A hand lever clamps a welding carriage to its band. The lever turns on a pin that stands up from the carriage's frame, and a second pin stops it. This part holds the upper ends of both pins. The datum is the pivot's axis; x points outward, y to the rear.

1. Pivot pin: 6 mm, at 0, 0. Stop pin: 5 mm, at x -11. Both are pressed into the frame, so their spacing varies slightly.
2. The frame offers a flat seat from x -44 to -22, 20 mm wide, with M5 threads at x -38.8 and -27.8.
3. With the lever shut, a 5 mm spring bolt rises from it at x 3, y 33 and must lock here.
4. A 150 N push on the lever puts about 630 N on the stop and 700 N on the pivot here, in opposite directions along y.
5. Stay within 8.5 mm above the seat, screw heads included; a slide passes over.
6. 400 a year, for outdoor use.

Two pins, two screws and a bolt in one plane call for a flat plate. I cut it by laser from 5 mm 42CrMo4 and make all holes in one set-up on the mill, as their spacing matters. Nickel plating keeps rust off.

The pivot's hole, 6.03 mm, locates the plate. A second round hole would fight the pins' spacing, so the stop pin gets a slot with 0.3 mm more each way along x. Across it, where the lever pushes, it fits as closely as the pivot.

The bar is 20 mm wide. At the nearer screw hole, the pins' forces bend it with 700 x 27.8 - 630 x 16.8 = 8,900 N mm, or about 27 MPa.

A tail, 14 mm wide, reaches back to y 40 with a 5.5 mm hole for the bolt. With button heads the height is 7.8 mm.

The model, in build123d:

```python
"""Latch bridge."""

from build123d import *

X, Y, Z = Vector(1, 0, 0), Vector(0, 1, 0), Vector(0, 0, 1)
CUT = Mode.SUBTRACT
CLEARANCE = {2.5: 2.9, 3: 3.4, 4: 4.5, 5: 5.5, 6: 6.6, 8: 9}
SLIP = 0.03
PIPE_Z = -655  # the pipe's axis in the chassis frame
BAND_R = 590
FRAME_X = (58, 80)
FRONT_ANGLE = 12
BARREL = (-33, 57.5)
STOP_R = 11
PIVOT_D = 6
PIN_D = 5
BRIDGE_T, BRIDGE_W, BRIDGE_SCREWS = 5, 20, (63.5, 74.5)
STOP_FLOAT = 0.3  # the pivot pin locates the bridge; the stop pin's slot is so much longer each way along their line
CATCH = (3, 33)
CATCH_D = 5


def facing(at, way):
    return Location(Plane(Vector(at), z_dir=way))


def on_band(angle, y, up=0):
    """A frame on the band's face, turned about the pipe's axis, in the chassis frame."""
    return Pos(0, y, PIPE_Z) * Rot(0, angle, 0) * Pos(0, 0, BAND_R + up)


def spot(place, x=0, y=0, z=0):
    return (place * Pos(x, y, z)).position


def band_xz(angle, points):
    return [(p.X, p.Z) for p in (spot(on_band(angle, 0), x, 0, z) for x, z in points)]


LATCH_X, LATCH_Z = band_xz(FRONT_ANGLE, [BARREL])[0]


def rod(points, way, d, length, mode=Mode.ADD, skip=0):
    with Locations(*[facing(Vector(p) + way * skip, way) for p in points]):
        Cylinder(d / 2, length, align=(Align.CENTER, Align.CENTER, Align.MIN), mode=mode)


def drilled(points, way, d, depth):
    rod(points, way, d, depth, CUT)


def cleared(points, way, screw, through):
    drilled(points, way, CLEARANCE[screw], through)


def outline(points, plane=Plane.XY):
    """A sketch through corners (u, v) or (u, v, radius)."""
    with BuildSketch(plane) as sketch:
        Polygon(*[p[:2] for p in points], align=None)
        for u, v, radius in (p for p in points if len(p) > 2):
            fillet(sketch.vertices().sort_by_distance((u, v, 0))[0], radius)
    return sketch.sketch


def prism(axis, start, end, points, mode=Mode.ADD):
    """An outline pushed along an axis. Its corners are (y, z), (x, z) or (x, y)."""
    plane, way = {"x": (Plane.YZ.offset(start), X), "y": (Plane.XZ.offset(-start), Y), "z": (Plane.XY.offset(start), Z)}[axis]
    extrude(outline(points, plane), end - start, dir=way, mode=mode)


ORIGIN = [(0, 0, 0)]

half, inner, (x, y) = BRIDGE_W / 2, FRAME_X[0] - LATCH_X, CATCH
with BuildPart() as part:
    prism("z", 0, BRIDGE_T, [(inner, -half, 4), (half, -half, 9), (half, y + 7, 6), (2 * x - half, y + 7, 6), (2 * x - half, half, 6), (inner, half, 4)])
    cleared([(at - LATCH_X, 0, 0) for at in BRIDGE_SCREWS], Z, 5, BRIDGE_T)
    drilled(ORIGIN, Z, PIVOT_D + SLIP, BRIDGE_T)
    with BuildSketch():
        with Locations((-STOP_R, 0)):
            SlotCenterToCenter(2 * STOP_FLOAT, PIN_D + SLIP)
    extrude(amount=BRIDGE_T, mode=CUT)
    drilled([(x, y, 0)], Z, CATCH_D + 0.5, BRIDGE_T)

result = part.part
```
